This is the right-hand wall of a toy crawler's twin gearbox, and the builder must be able to see the gears through it. Sizes are from the drive axis and the gearbox's middle plane. It carries the outer bearing of the drive shaft, a 4 mm eyelet 2.9 mm long whose 6 mm flange lies against a face 20.6 mm out, under up to 90 N. It also holds a 3.4 mm countershaft, 13.5 mm behind, which ends 22.5 mm out. Gears up to 21.8 mm across turn on both axes, up to 20.2 mm out on the drive shaft and 19.8 mm on the countershaft. A motor, 20.4 mm across, 15.4 over its upright flats and 25.1 long, lies 8.6 mm out with its front, which has a 6.15 mm boss round the shaft, 31.5 mm behind; it goes in from the tail without tools. The centre piece has screw posts 12.4 ahead and 8 below, and 25.6 behind and 8 above, ending 9.5 mm out, for 2.9 mm screws, with 3 mm locating pins at the opposite heights, from 8.6 to 11.1 mm out. A 2.9 mm screw goes up into the deck 6 mm behind and 25 mm out, where the deck's face is 11.8 mm above and its side wall 27.9 mm out. 30,000 a year; floor 20 mm below.

Clear polycarbonate shows the gears and bends without cracking, so the motor's clip can be moulded on. The wall is 1.4 mm thick and reaches 11.8 mm above and below the axis, leaving 8.2 mm to the floor. A boss outside lengthens the eyelet's hole to 3.4 mm; 90 N on 4 x 2.7 mm of eyelet is 8 MPa. The countershaft's hole is blind, which traps the shaft.

Half a cradle stands round the motor. The clip is 15 mm long and 1.5 mm thick and catches 1.2 mm behind the can. Fitting the motor strains it 1.5 x 1.5 x 1.2 / 15² = 1.2 %. It lies 0.1 mm off the motor's flat, so a pull on the motor has little lever to open it.

Posts, cradle and bosses all draw along the shafts. The deck lug's screw hole opens to the lug's edge as a slot, so it draws the same way and no slide is needed. A second, unused shaft seat stands at the nose.

CAD program (build123d, mm):

```python
"""Right gear case: x toward the tail, y down, z outward. It is the left case, drawn with y up, mirrored."""

from math import radians, tan
from build123d import *

ADD = Mode.ADD
CUT = Mode.SUBTRACT
SIDES = (-1, 1)  # left, right; the nose points to -x. "OUT" sizes run from the vehicle's middle plane, heights from the drive axis
DRAFT, RIB_DRAFT = 1, 0.6
WALL = 1.5
LEAD_IN = 0.3
PLAY = 0.2
SCREW_HOLE = 3.1
DECK_HALF = 29.5
TRUSS_X = 6
TRUSS_RIBS = (5, 15, 25)
GEARBOX_SCREW_OUT = TRUSS_RIBS[-1]
MODULE = 0.5
SHIFT = 0.4
LARGE_DEPTHS = (1.15, 1.2)
SMALL_GEAR = 12
LARGE_GEAR = 42
COUNTER_X = MODULE * (SMALL_GEAR + LARGE_GEAR) / 2
COUNTER_D = 3.4
COUNTER_LENGTH = 45
SPUR_LENGTH = 7.3
SECOND_OUT = 12.5
FINAL_OUT = 14.8
TIP_GAP = 0.5
WHEEL_ROOM = MODULE * (LARGE_GEAR + 2 * (LARGE_DEPTHS[0] - SHIFT)) + 2 * TIP_GAP  # across, for the large wheels on the output shaft
EYELET_D = 4
EYELET_HOLE = 4.05
MOTOR_D = 20.4
MOTOR_FLATS = 15.4
MOTOR_LENGTH = 25.1
MOTOR_BOSS = 6.15
MOTOR_X = 31.5
MOTOR_OUT = 8.6
CASE_HALF = 11.8
CASE_IN = 20.6
CASE_OUT = 22
LUG_UNDER = 9.8
POST_JOINT = 9.5
CRADLE_X = (MOTOR_X - 0.1, MOTOR_X + MOTOR_LENGTH + PLAY)
CAN_FLAT = MOTOR_OUT + MOTOR_FLATS / 2
CLIP_HALF, CLIP_SLOT, CLIP_LENGTH, CLIP_HEAD, CLIP_CATCH, CLIP_Z = 4, 1, 15, 3.4, 1.2, (CAN_FLAT + 0.1, CAN_FLAT + 1.6)
NOSE_SEAT, CASE_SCREWS, CASE_PINS, CASE_POST_D = (-14.8, 0), [(-12.4, -8), (25.6, 8)], [(-12.4, 8), (25.6, -8)], 5.8


class Boss(BasePartObject):
    """A round boss or pocket: d across at z0, narrowing toward z1."""

    def __init__(self, d, z0, z1, mode=ADD, draft=RIB_DRAFT):
        height, root = abs(z1 - z0), Plane((0, 0, z0), (1, 0, 0), (0, 0, z1 - z0))
        cone = Solid.make_cone(d / 2, d / 2 - height * tan(radians(draft)), height, root) if draft else Solid.make_cylinder(d / 2, height, root)
        super().__init__(cone, mode=mode)


class Bore(Boss):
    """A plain cored hole from z0 to z1."""

    def __init__(self, d, z0, z1):
        super().__init__(d, z0, z1, CUT, 0)


class Mouth(Boss):
    """The lead-in of a hole at z; way is 1 where the hole opens upward."""

    def __init__(self, d, z, way):
        super().__init__(d + 2 * LEAD_IN, z, z - way * (LEAD_IN + 0.1), CUT, 45)


def tapered(face, z0, z1, draft):
    solid = Solid.extrude(face.translate((0, 0, z0)), (0, 0, z1 - z0))
    flanks = [f for f in solid.faces() if abs(f.normal_at().Z) < 0.5]
    return solid.draft(flanks, Plane((0, 0, z0), (1, 0, 0), (0, 0, z1 - z0)), draft)


def flat(points):
    return Face(Wire.make_polygon(points))


def oblong(x, y):
    return flat([(x[0], y[0]), (x[1], y[0]), (x[1], y[1]), (x[0], y[1])])


def across(profile, y):
    return Solid.extrude(flat([(x, y[0], z) for x, z in profile]), (0, y[1] - y[0], 0))


class Drafted(BasePartObject):
    """A sketch extruded from z0 to z1 with draft."""

    def __init__(self, sketch, z0, z1, mode=ADD, draft=DRAFT):
        super().__init__(tapered(sketch.faces()[0], z0, z1, draft), mode=mode)


class Block(Drafted):
    """A rectangular pad or pocket over the spans x and y, narrowing from z0 to z1."""

    def __init__(self, x, y, z0, z1, mode=ADD, draft=RIB_DRAFT):
        super().__init__(oblong(x, y), z0, z1, mode, draft)


class Rib(BasePartObject):
    """A side profile (x, z) over the span y, thinning from z0 to z1."""

    def __init__(self, profile, y, z0, z1, mode=ADD):
        reach = (min(x for x, _ in profile) - 2, max(x for x, _ in profile) + 2)
        wedge = tapered(oblong(reach, y), z0, z1, RIB_DRAFT)
        super().__init__(across(profile, (min(y) - 1, max(y) + 1)).intersect(wedge).solids()[0], mode=mode)


def about(middle, half):
    return middle - half, middle + half


def both_ways(half):
    """A profile that goes on as its own mirror image in the second coordinate."""
    return half + [(u, -v) for u, v in half[::-1] if v]


def both_sides(half):
    return half + [(-x, z) for x, z in half[::-1]]


def case_outline():
    nose, tail = CASE_PINS[0][0], CRADLE_X[1] + WALL
    with BuildSketch() as outline:
        Polygon(*both_ways([(tail, CASE_HALF), (nose - 3.2, CASE_HALF), (nose - 3.2, 5.5), (NOSE_SEAT[0] - 2, 3)]), align=None)
        fillet(outline.vertices().filter_by(lambda v: v.X < 0 and abs(v.Y) > CASE_HALF - 1), 3.5)
        with Locations(NOSE_SEAT):
            Circle(4.2)
    return outline.sketch


def motor_cradle(z0):
    """The half of a motor's cradle that stands on the wall at z0; the motor slides in from the tail."""
    with BuildPart() as cradle:
        Block((CRADLE_X[0] - WALL, CRADLE_X[0]), about(0, CASE_HALF - 0.5), z0, MOTOR_OUT)
        for way in SIDES:
            Block((CRADLE_X[0] - WALL, CRADLE_X[1]), (way * (MOTOR_D / 2 + 0.02), way * (CASE_HALF - 0.05)), z0, MOTOR_OUT)
        with Locations(Location((0, 0, MOTOR_OUT), (0, 90, 0))):
            Bore(MOTOR_BOSS + 0.1, CRADLE_X[0] - 2, CRADLE_X[0] + 1)
    return cradle.part


def make_left_gear_case():
    second_end, tail, window = SECOND_OUT + SPUR_LENGTH + PLAY, CRADLE_X[1], CLIP_HALF + CLIP_SLOT
    root, barb = tail - CLIP_LENGTH, CAN_FLAT - CLIP_CATCH
    with BuildPart() as case:
        extrude(Plane.XY.offset(CASE_IN) * case_outline(), CASE_OUT - CASE_IN, dir=(0, 0, 1))
        add(motor_cradle(CASE_IN))
        for way in SIDES:
            Block((CRADLE_X[0] + 3, CRADLE_X[1] - 3), about(way * (window + 0.5), 0.7), CASE_IN, CAN_FLAT + 0.05)
        # the clip that keeps the motor in lies 0.1 mm off the can's flat, so a pull has little lever to bend it open
        Block((root - WALL, root + 0.2), about(0, window + 0.5), CASE_IN, CLIP_Z[0])
        Block((root, tail + CLIP_HEAD + 1), about(0, window), CASE_OUT, CAN_FLAT, CUT)
        Block((root - 0.5, tail + CLIP_HEAD), about(0, CLIP_HALF), CLIP_Z[1], CLIP_Z[0])
        Rib([(tail, CLIP_Z[0]), (tail, barb), (tail + 0.8, barb), (tail + CLIP_HEAD - 0.1, CLIP_Z[0])], about(0, CLIP_HALF - 0.5), CLIP_Z[0], barb - 1)
        with Locations(*CASE_SCREWS):
            Boss(CASE_POST_D, CASE_IN, POST_JOINT)
        with Locations(*CASE_PINS):
            Boss(CASE_POST_D, CASE_IN, MOTOR_OUT)
        with Locations(CASE_PINS[0]):
            Boss(CASE_POST_D, CASE_OUT, CASE_OUT + 2.5)
            Boss(SCREW_HOLE, CASE_OUT + 2.5, CASE_OUT, CUT)
        for places, d, joint in ((CASE_SCREWS, SCREW_HOLE + 0.3, POST_JOINT), (CASE_PINS, SCREW_HOLE, MOTOR_OUT)):
            with Locations(*places):
                Boss(d, joint, CASE_OUT, CUT)
                Mouth(d, joint, -1)
        with Locations(NOSE_SEAT):  # the output's second position, unused in this kit
            Boss(6.6, CASE_IN, MOTOR_OUT)
            Boss(8, CASE_IN, CASE_IN - 3)
            Boss(8, CASE_OUT, CASE_OUT + 3)
            Boss(EYELET_D, MOTOR_OUT, CASE_OUT, CUT)
            Boss(5.4, CASE_OUT + 3, CASE_OUT, CUT)
        Boss(WHEEL_ROOM, FINAL_OUT, CASE_IN, CUT)  # the seat's collar clears the final gear's teeth
        Boss(6.2, CASE_OUT, CASE_OUT + 2)
        Bore(EYELET_HOLE, CASE_IN, CASE_OUT + 2)
        with Locations((COUNTER_X, 0)):
            Boss(6.4, CASE_IN, second_end)
            Boss(6.4, CASE_OUT, CASE_OUT + 2)
            Bore(COUNTER_D + 0.05, second_end, COUNTER_LENGTH / 2 + 0.1)
            Mouth(COUNTER_D + 0.05, second_end, -1)
        Block(about(TRUSS_X, 5), (LUG_UNDER, CASE_HALF), CASE_OUT, DECK_HALF - WALL - 0.3)
        with BuildSketch(Plane.XZ.offset(-LUG_UNDER + 1)):
            with Locations((TRUSS_X, GEARBOX_SCREW_OUT)):
                Circle(SCREW_HOLE / 2)
                Polygon(*both_sides([(SCREW_HOLE / 2, 0), (SCREW_HOLE / 2 + 0.05, 3)]), align=None)
        extrude(amount=-4, mode=CUT)
    return case.part


with BuildPart() as case:
    add(mirror(make_left_gear_case(), Plane.XZ, mode=Mode.PRIVATE))

result = case.part
```
